A small toothed-belt pulley on a robot's wrist has a rim on one side only. This piece closes the other side and holds the pulley on its shaft. Four go into each robot, so 1200 are needed a year.

Heights are from the pulley's open end face, outward positive.
- Pulley: 14 mm bore, belt teeth out to radius 18.5. Its back rests at -12 against a shoulder of the shaft or a bearing's inner ring.
- Shaft: 14 mm, ending at -2.5, with an M4 thread in its end.
- Belt: 9 mm wide, its edge at -0.5, its back at radius 20.3.
- Cover: a fixed inner face at 2.8, which nothing may touch.
- The pulley turns at up to 6000 rpm, dry. The belt only brushes the flange now and then.

With 2.8 mm to the cover, a cap screw's 4 mm head won't fit, so the screw must be countersunk. An M4 countersink is 2.2 mm deep, more than a thin disc can hold. I give the disc a spigot that drops 2 mm into the pulley's bore. Disc and spigot together are 3.2 mm thick and hold the whole head.

The spigot is 13.92 mm across, so it also centres the disc. It stops 0.5 mm short of the shaft's end, and the screw therefore clamps the pulley and not the shaft.

The disc is 1.2 mm thick, which leaves 1.6 mm to the cover. At 44 mm across it stands 1.7 mm above the belt's back, enough to keep the belt on. The load is light, so it is turned and parted from 6061 bar, countersunk and tumbled.

The part in build123d (millimetres):

```python
"""Pulley flange."""

import math
from typing import NamedTuple
from build123d import *

FIT = 0.04  # play of the spigot all round, off its radius
STOCK = 3  # machining stock on castings
PITCH = {3: 0.5, 4: 0.7, 5: 0.8, 6: 1, 8: 1.25, 10: 1.5, 12: 1.75}
CLEARANCE = {3: 3.4, 4: 4.5, 5: 5.5, 6: 6.6, 8: 9, 10: 11, 12: 13.5}
COUNTERBORE = {4: 8, 5: 10, 6: 11, 8: 15, 10: 18, 12: 20}
SUNK_HEAD = 2.24  # ISO 10642: head over thread diameter
DRILL_POINT = 140


class Holes(NamedTuple):
    """Holes that go into the plane, against its normal. kind: drill, tap, ream, counterbore or countersink."""

    kind: str
    plane: Plane
    points: tuple
    d: float
    depth: float
    through: bool = False
    pitch: float = 0

    @property
    def drilled(self):
        """Diameter and depth of the drill's work."""
        if self.kind == "tap":
            return round((self.d - self.pitch) * 10 + 0.01) / 10, self.depth + (0 if self.through else 2 * self.pitch)
        if self.kind == "ream":
            return self.d - 0.2, self.depth + (0 if self.through else 1)
        return self.d, self.depth


class Bolts(NamedTuple):
    """A set of screws. The plane lies under their heads, or level with the top of countersunk ones; grip runs from it to the thread."""

    plane: Plane
    points: tuple
    d: float
    length: float
    grip: float
    norm: str = "ISO4762"

    @property
    def places(self):
        return [self.plane.location * Pos(*p) for p in self.points]

    @property
    def clear(self):
        return Holes("drill", self.plane, self.points, CLEARANCE[self.d], self.grip, True)

    @property
    def tapped(self):
        depth = math.ceil(self.length - self.grip + 1.5 * PITCH[self.d])
        return Holes("tap", self.plane.offset(-self.grip), self.points, self.d, depth, False, PITCH[self.d])

    def tapped_through(self, wall):
        return self.tapped._replace(depth=wall, through=True)

    def sunk(self, depth):
        return Holes("counterbore", self.plane.offset(depth), self.points, COUNTERBORE[self.d], depth)

    @property
    def countersunk(self):
        return Holes("countersink", self.plane, self.points, SUNK_HEAD * self.d, (SUNK_HEAD * self.d - CLEARANCE[self.d]) / 2)


class Slot(NamedTuple):
    """A blind, round-ended slot that goes into the plane and runs along its x."""

    plane: Plane
    length: float
    width: float
    depth: float


class Seat(NamedTuple):
    """A stepped bore in the plane. Each step: diameter, depth of its floor, and its lead-in if something fits it."""

    plane: Plane
    steps: tuple


class Flat(NamedTuple):
    """A milled face with round corners, centred on the plane."""

    plane: Plane
    width: float
    height: float
    radius: float = 11
    depth: float = 2 * STOCK


class Notch(NamedTuple):
    """A milled zero notch with its floor in the plane. At the axis's zero one key fits the notches of both links."""

    plane: Plane
    length: float
    depth: float
    width: float = 4


class Track(NamedTuple):
    """A round-ended groove in the plane, along an arc that runs so many degrees each way from the plane's x."""

    plane: Plane
    radius: float
    half: float
    width: float
    depth: float


class Servo(NamedTuple):
    """A servo with brake and absolute encoder: z = 0 on its flange, shaft to -z, plug to +x."""

    name: str
    frame: float
    notch: float
    plate: float  # across the flange
    flange: float
    pilot: tuple  # diameter, height
    screws: tuple  # thread, pitch circle
    shaft: tuple  # diameter, length, shoulder, end thread
    key: tuple  # length, middle
    ends: tuple  # of stator, brake and encoder
    drums: tuple  # diameters of brake and encoder, if they are round
    plug: tuple  # middle, length, width, height, socket diameter, socket end; without a socket, a lead comes out of it
    grams: tuple  # stator, rotor, brake, encoder


def face(axis, at, way=1, turn=0):
    """The plane across an axis at that station, looking along it or back, turned about it."""
    return Plane(axis.origin + axis.z_dir * at, axis.x_dir.rotate(Axis((0, 0, 0), axis.z_dir), turn), axis.z_dir * way)


def on(link, plane):
    """A plane that is given from a link's joint, as seen from the floor."""
    return Plane(link * plane.location)


def beside(plane, u, v=0):
    return Plane(plane.from_local_coords((u, v)), plane.x_dir, plane.z_dir)


CENTRE = ((0, 0),)
SHOULDER_AHEAD, SHOULDER_HEIGHT = 150, 525
ARM_LENGTH = 770
ELBOW_OFFSET = 150
FOREARM_LENGTH = 805
SHOULDER = Pos(-SHOULDER_AHEAD, 0, SHOULDER_HEIGHT)
ELBOW = SHOULDER * Pos(0, 0, ARM_LENGTH)
WRIST = ELBOW * Pos(-FOREARM_LENGTH, 0, ELBOW_OFFSET)
ACROSS = Plane((0, 0, 0), (1, 0, 0), (0, 1, 0))  # along +y; its own y points down
AXIS_5 = on(WRIST, ACROSS)
AXIS_5_NEAR = face(AXIS_5, 0, -1)
WRIST_SERVO = Servo("AC servo motor 60 frame 220 V 400 W 1.27 N m at 3000 rpm, 6500 rpm at most, with short shaft, flying lead, thermal protector, 24 V brake and absolute encoder", 60, 10, 60, 6.5, (50, 3), (4, 70), (14, 14, 4.5, 4), (8, 9), (64, 94, 116), (), (80, 22, 20, 44, 0, 0), (850, 330, 350, 120))
CHEEK_OUTER = 57
CHEEKS = [face(side, CHEEK_OUTER) for side in (AXIS_5_NEAR, AXIS_5)]
BELT_PITCH = 5
BELT_LENGTHS = (450, 600)
PULLEY_TEETH = 24
PULLEY_SEAT, PULLEY_WIDTH, PULLEY_RIM = WRIST_SERVO.shaft[2], 12, 22  # the pulley's seat, from the servo's flange; its width; radius of its rims
KEEPER_SHAPE = ((2.25, -2), (7 - FIT, -2, 0.3), (7 - FIT, 0), (PULLEY_RIM, 0), (PULLEY_RIM, 1.2), (2.25, 1.2))
BELT_CENTRES = [(length - PULLEY_TEETH * BELT_PITCH) / 2 for length in BELT_LENGTHS]
WRIST_MOTORS = [face(beside(c, x), 0, -1, turn) for c, x, turn in zip(CHEEKS, BELT_CENTRES, (90, -90))]
PULLEYS = [face(WRIST_MOTORS[0], -PULLEY_SEAT, -1), CHEEKS[0].offset(PULLEY_SEAT), face(WRIST_MOTORS[1], -PULLEY_SEAT, -1), CHEEKS[1].offset(PULLEY_SEAT)]
KEEPER_SCREWS = [Bolts(p.offset(PULLEY_WIDTH + 1.2), CENTRE, 4, 12, PULLEY_WIDTH + 1.2 + PULLEY_SEAT - WRIST_SERVO.shaft[1], "ISO10642") for p in PULLEYS]


def outline(corners):
    """A face through the corners; a third number rounds that corner."""
    with BuildSketch() as sketch:
        with BuildLine():
            Polyline(*[c[:2] for c in corners], close=True)
        make_face()
        for x, y, radius in (c for c in corners if len(c) > 2):
            fillet(sketch.vertices().sort_by_distance((x, y, 0))[0], radius)
    return sketch.sketch


def chamfered(corners):
    """The corners of a turned shape; a third number chamfers that corner."""
    points = []
    for before, here, after in zip(corners[-1:] + corners[:-1], corners, corners[1:] + corners[:1]):
        for other in (before, after) if len(here) > 2 else (here,):
            share = here[2] / math.dist(here[:2], other[:2]) if len(here) > 2 else 0
            points.append((here[0] + (other[0] - here[0]) * share, here[1] + (other[1] - here[1]) * share))
    return tuple(points)


def revolved(corners, plane=Plane.XY):
    """The corners (radius, station) turned about the plane's normal."""
    with BuildPart() as part:
        with BuildSketch(Plane(plane.origin, plane.x_dir, -plane.y_dir)):
            add(outline(corners))
        revolve(axis=Axis(plane.origin, plane.z_dir))
    return part.part


def within(place, plane):
    """The plane as seen from a piece that stands at place."""
    return Plane((place if isinstance(place, Location) else place.location).inverse() * plane.location)


def hole_shape(holes):
    radius, (drill, deep) = holes.d / 2, holes.drilled
    if holes.kind == "countersink":
        return (0, 0), (radius, 0), (radius - holes.depth, -holes.depth), (0, -holes.depth)
    corners = [(0, 0), (radius, 0), (radius, -holes.depth)]
    if holes.through or holes.kind == "counterbore":
        return *corners, (0, -holes.depth)
    if drill != holes.d:
        corners += [(drill / 2, -holes.depth), (drill / 2, -deep)]
    return *corners, (0, -deep - drill / 2 / math.tan(math.radians(DRILL_POINT / 2)))


def seat_shape(seat):
    corners, top = [(0, STOCK + 1)], STOCK + 1
    for d, depth, *lead in seat.steps:
        edge = min(top, 0)
        mouth = [(d / 2 + lead[0], top)] * (top > 0) + [(d / 2 + lead[0], edge), (d / 2, edge - lead[0])] if lead else [(d / 2, top)]
        corners += [*mouth, (d / 2, -depth)]
        top = -depth
    return *corners, (0, top)


def arc_slot(radius, half, width):
    """A round-ended strip along an arc, so many degrees each way from +x."""
    with BuildSketch() as sketch:
        SlotArc(Edge.make_circle(radius, start_angle=-half, end_angle=half), width)
    return sketch.sketch


def machine(place, *features):
    """Cuts holes, seats, flats, notches, slots and tracks from the part that is being built, which stands at place."""
    for feature in features:
        plane = within(place, feature.plane)
        if isinstance(feature, Flat):
            with BuildPart() as cutter:
                with BuildSketch(plane):
                    RectangleRounded(feature.width, feature.height, feature.radius)
                extrude(amount=feature.depth)
            add(cutter.part, mode=Mode.SUBTRACT)
        elif isinstance(feature, Notch):
            with BuildPart() as cutter:
                with BuildSketch(plane):
                    SlotOverall(feature.length, feature.width)
                extrude(amount=feature.depth + 1)
            add(cutter.part, mode=Mode.SUBTRACT)
        elif isinstance(feature, Slot):
            with BuildPart() as cutter:
                with BuildSketch(plane):
                    SlotOverall(feature.length, feature.width)
                extrude(amount=-feature.depth)
            add(cutter.part, mode=Mode.SUBTRACT)
        elif isinstance(feature, Track):
            add(prism(arc_slot(feature.radius, feature.half, feature.width), plane, -feature.depth), mode=Mode.SUBTRACT)
        elif isinstance(feature, Seat):
            add(revolved(seat_shape(feature), plane), mode=Mode.SUBTRACT)
        else:
            cutter = revolved(hole_shape(feature))
            add([plane.location * Pos(*p) * cutter for p in feature.points], mode=Mode.SUBTRACT)


def prism(sketch, plane, amount, taper=0, both=False):
    with BuildPart() as part:
        with BuildSketch(plane):
            add(sketch)
        extrude(amount=amount, taper=taper, both=both)
    return part.part


def make_turned(shape):
    return revolved(chamfered(shape))


with BuildPart() as part:
    add(make_turned(KEEPER_SHAPE))
    machine(PULLEYS[0].offset(PULLEY_WIDTH), KEEPER_SCREWS[0].countersunk)

result = part.part
```
